- Carries a vertical balancing spindle in its bearings and feeds air into it.
- Datum: spindle axis, z = 0 at the upper suspension plate's top face.
- Upper plate: bore 100 mm, z = 0 to -40, four M6 threads on a 120 mm circle at 45°. Lower plate: bore 98 mm, z = -140 to -175. The housing goes in from above.
- Taper roller bearings, 80 mm outside: upper cup seated at z = -15, facing up; lower cup at z = -255, facing down. Shaft seals 80 × 8 at z = 20 to 28 and -296 to -288.
- Two pressure seals 62 × 7, either side of an air inlet G1/8 at z = -90 toward -x.
- The spindle's 106 mm body begins at z = 33; a 79 mm collar under it dips into the housing's bore, down to z = 29.
- Loads: a 45 kg rotor; 2,000 N downward, 105 mm off the axis; 6 bar between the pressure seals.
- Both bearings need grease from +x.
- 12 a year.

Both bearings must share one axis, so I make the housing in one piece: C45 hollow bar, turned, with both seats ground in line at 79.97 mm.

A 134 mm flange, 12 mm thick, rests on the upper plate and takes the thrust. Below it a 99.98 mm land fills the upper bore and a 97.98 mm land the lower one. The step lets the lower land pass the upper plate freely, and 0.02 mm of play lets the housing go in by hand.

Between the seats the bore is 70 mm, narrowing to 62 mm for the pressure seals, with tapers that lead them in. At 6 bar each seal is pushed outward with 0.6 × π/4 × (62² − 45²) = 860 N, so each has a circlip groove behind it. Two 4 mm vents let leaked air out before it reaches the bearings' grease. An M6 hole between each bearing and its shaft seal takes a nipple.

The model, in CadQuery:

```python
"""Spindle housing. Both bearings and their seals go in from the ends; two circlips hold the air seals against the pressure between them.

Here z = 0 is the upper plate's underside, 40 below the brief's datum: z here is the brief's z + 40.
"""

import cadquery as cq

SLIP = 0.02  # play of a ground seat that is pushed in by hand
BOTH = (-1, 1)
CLEAR = {3: 3.4, 4: 4.5, 5: 5.5, 6: 6.6, 8: 9, 10: 11, 12: 13.5, 16: 17.5}

UPPER_PLATE = (240, 280, 40)
SPACER_L = 100
LOWER_T = 35
UPPER_SEAT, LOWER_SEAT = 100, 98
CARTRIDGE_FLANGE = 12
CARTRIDGE_TOP, CARTRIDGE_END, CARTRIDGE_D, CARTRIDGE_RIM = 72, -260, 96, 134
ROLLER_BEARING = (40, 80, 19.75)
ROLLER_TIGHT = 0.03
UPPER_BEARING_Z, LOWER_BEARING_Z = 25, -215  # the housing's shoulders
AIR_SEAL = (45, 62, 7)
AIR_Z = -50
AIR_SEAL_GAP = 14
AIR_PORT = (9.73, 0.907)
LEAK_VENTS = [(0, -16), (0, -170)]  # let air that passes the pressure seals, and spent grease, out of the bearings' rooms
GREASE_POINTS = [(0, 56.5), (0, -241)]  # each between a bearing and its seal
CLIP_SLOT = 2.15
CLIP_GROOVE = 65
CARTRIDGE_LANDS = (LOWER_SEAT - SLIP, (-SPACER_L - LOWER_T - 3, -5)), (UPPER_SEAT - SLIP, (-3, UPPER_PLATE[2]))

top, seat = UPPER_PLATE[2], ROLLER_BEARING[1] - ROLLER_TIGHT
flange_top = top + CARTRIDGE_FLANGE
lands = [(d, z) for d, zs in CARTRIDGE_LANDS for z in zs]

# corners as (diameter, z)
outside = [(CARTRIDGE_D, CARTRIDGE_END), (CARTRIDGE_D, lands[0][1] - 2), *lands, (CARTRIDGE_RIM, top),
           (CARTRIDGE_RIM, flange_top), (CARTRIDGE_D, flange_top), (CARTRIDGE_D, CARTRIDGE_TOP)]
inside = [(seat, CARTRIDGE_TOP), (seat, UPPER_BEARING_Z), (70, UPPER_BEARING_Z), (70, AIR_Z + 30), (AIR_SEAL[1], AIR_Z + 22),
          (AIR_SEAL[1], AIR_Z - 22), (70, AIR_Z - 30), (70, LOWER_BEARING_Z), (seat, LOWER_BEARING_Z), (seat, CARTRIDGE_END)]

housing = (
    cq.Workplane("XZ")
    .polyline([(d / 2, z) for d, z in outside + inside])
    .close()
    .revolve(360, (0, 0, 0), (0, 1, 0))
)

# the corner between the flange and the neck above it
neck = CARTRIDGE_D / 2 + 1
housing = housing.edges(
    cq.selectors.BoxSelector((-neck, -neck, flange_top - 0.1), (neck, neck, flange_top + 0.1), boundingbox=True)
).fillet(1)
housing = housing.edges(cq.selectors.RadiusNthSelector(-1)).chamfer(0.5)  # the flange's rim
housing = housing.faces("<Z or >Z").edges().chamfer(1)

for s in BOTH:
    groove = (
        cq.Workplane("XY", origin=(0, 0, AIR_Z + s * AIR_SEAL_GAP))
        .circle(CLIP_GROOVE / 2)
        .extrude(s * CLIP_SLOT)
    )
    housing = housing.cut(groove)

bolts = (
    cq.Workplane("XY", origin=(0, 0, top))
    .polarArray(60, 45, 360, 4)
    .circle(CLEAR[6] / 2)
    .extrude(CARTRIDGE_FLANGE)
)
air_port = cq.Workplane("YZ").center(0, AIR_Z).circle(AIR_PORT[0] / 2).extrude(-60)
vents = cq.Workplane("YZ").pushPoints(LEAK_VENTS).circle(4 / 2).extrude(-CARTRIDGE_RIM / 2)
grease = cq.Workplane("YZ").pushPoints(GREASE_POINTS).circle(6 / 2).extrude(CARTRIDGE_RIM / 2)

result = housing.cut(bolts).cut(air_port).cut(vents).cut(grease)
```
